Each of the six terminals on a control transformer holds one field wire, up to 4 mm², against the underside of a fixed brass bar that carries the current. We need the moving part that the terminal screw draws up to squeeze the wire. The datum is the screw's axis at the bar's underside.

- **Bar:** 2.9 mm wide and 1.21 mm thick, running front to back through the clamp.
- **Screw:** M3 × 0.5, standing on the bar. At 0.5 N·m it pulls about 0.5/(0.2 × 0.003) = 830 N.
- **Plastic pocket:** 5.2 mm wide and 6.2 mm deep at its narrowest, open below. It takes the turning force.
- **Wire entry:** in front, 3 mm wide, from the datum to 4.5 mm below it. Leave room for the clamp to open to that full height. As it closes, no wire may slip in underneath.

A clamped wire must hold a 60 N pull, for years, in dusty 40 °C cabinet air. Volume is 60,000 a year.

The brass bar carries the current, so the cage only has to be strong. I fold it from soft 0.91 mm C45 strip, which suits 60,000 a year, tap it, harden and temper it, then zinc-plate and bake it.

Outside it is 5 × 6 mm, at least 0.1 mm clear of the pocket on each side, so it slides but cannot turn. Inside it is 6.0 mm high: 4.5 mm of travel, the 1.21 mm bar, and 0.15 mm at each end where the bar's edges stop in the bends.

The strip's ends lap in the roof. That gives the M3 thread 1.8 mm of metal instead of 0.9 mm, though the lower layer's thread is open on one side.

Each roof layer hangs from one wall. Sharing 830 N, it bends to as much as 415 × 1.59 ÷ (6 × 0.91²/6) = 800 MPa. Plain DC01 yields by 280 MPa and breaks by 410 MPa, so a roof of it would open before the screw reached 0.5 N·m. The C45 is therefore tempered to a yield of at least 1000 MPa, 1.25 times that stress. Steel this hard can crack from the hydrogen that plating leaves in it, and the baking drives that out. The cage's strength is still to be tested. With the full 830 N, friction of 0.2 on two faces holds the wire to about 330 N.

An apron hangs in front, 2.2 mm wide. With the cage shut it still reaches 0.65 mm below the entry. Notches beside it free the bend from the walls.

The model, in OpenSCAD:

```openscad
// Clamp cage. Folded from strip whose ends lap in the roof; the apron shuts the wire entry under the floor as it rises.
// The origin is on the screw's axis at the top of the cage's floor: 0.15 mm below the bar's underside with the cage shut,
// 4.65 mm below it with the cage open. Z points up, and the wire comes in from -Y.

$fn = 96;
eps = 0.01;

BAR_W = 2.9;
BAR_T = 1.21;
OPENING = 4.5;
CAGE_W = 5;
CAGE_D = 6;
CAGE_T = 0.91;  // C45 strip, folded and tapped soft, then hardened and tempered to a yield of at least 1000 MPa
CAGE_BEND = 0.5;
LAP_GAP = 0.02;
CAGE_INSIDE = CAGE_W - 2 * CAGE_T;
APRON_W = CAGE_INSIDE - 2 * CAGE_BEND;
APRON_H = OPENING + 0.5;
RELIEF_D = CAGE_T + CAGE_BEND;
RELIEF_H = 1;
CORNER_GAP = CAGE_BEND - sqrt(pow(CAGE_BEND, 2) - pow(BAR_W - APRON_W, 2) / 4);  // the bar's edges stop in the cage's bends
CAGE_H = OPENING + BAR_T + 2 * CORNER_GAP;
CAGE_TOP = CAGE_H + 2 * CAGE_T + LAP_GAP;
SCREW_D = 3;

function direction(p, q) = (q - p) / norm(q - p);
function left(u) = [-u.y, u.x];

// One face of the strip, at a distance to the left of its middle line; radius is that of the middle line.
function strip_side(points, radius, distance) =
    let (last = len(points) - 1)
    [
        points[0] + distance * left(direction(points[0], points[1])),
        for (i = [1 : last - 1])
            let (
                u = direction(points[i - 1], points[i]),
                v = direction(points[i], points[i + 1]),
                turn = sign(cross(u, v)),
                centre = points[i] + radius * (v - u),
                r = radius - turn * distance
            )
            for (a = [0 : 360 / $fn : 90])
                centre + r * (u * sin(a) - turn * left(u) * cos(a)),
        points[last] + distance * left(direction(points[last - 1], points[last]))
    ];

// A strip with square bends seen on its edge; the points lie in the middle of its thickness, and the radius is inside.
module strip_section(points, thickness, radius) {
    one = strip_side(points, radius + thickness / 2, thickness / 2);
    other = strip_side(points, radius + thickness / 2, -thickness / 2);
    polygon(concat(one, [for (i = [len(other) - 1 : -1 : 0]) other[i]]));
}

wall = (CAGE_W - CAGE_T) / 2;
front = -CAGE_D / 2;
floor_z = -CAGE_T / 2;
inner = CAGE_H + CAGE_T / 2;
outer = CAGE_TOP - CAGE_T / 2;

module ring() {
    strip_section([[-APRON_W / 2, inner], [wall, inner], [wall, floor_z],
                   [-wall, floor_z], [-wall, outer], [CAGE_W / 2, outer]],
                  CAGE_T, CAGE_BEND);
}

module apron() {
    strip_section([[0, floor_z], [front + CAGE_T / 2, floor_z], [front + CAGE_T / 2, -APRON_H]],
                  CAGE_T, CAGE_BEND);
}

module cage() {
    difference() {
        union() {
            difference() {
                rotate([90, 0, 0])
                    linear_extrude(height = CAGE_D, center = true)
                        ring();
                translate([0, front, 0])
                    cube([CAGE_W + 2 * eps, 2 * RELIEF_D, 2 * RELIEF_H], center = true);
            }
            rotate([90, 0, 90])
                linear_extrude(height = APRON_W, center = true)
                    apron();
        }
        translate([0, 0, CAGE_TOP / 2])
            cylinder(d = SCREW_D, h = CAGE_TOP / 2 + eps);
    }
}

cage();
```
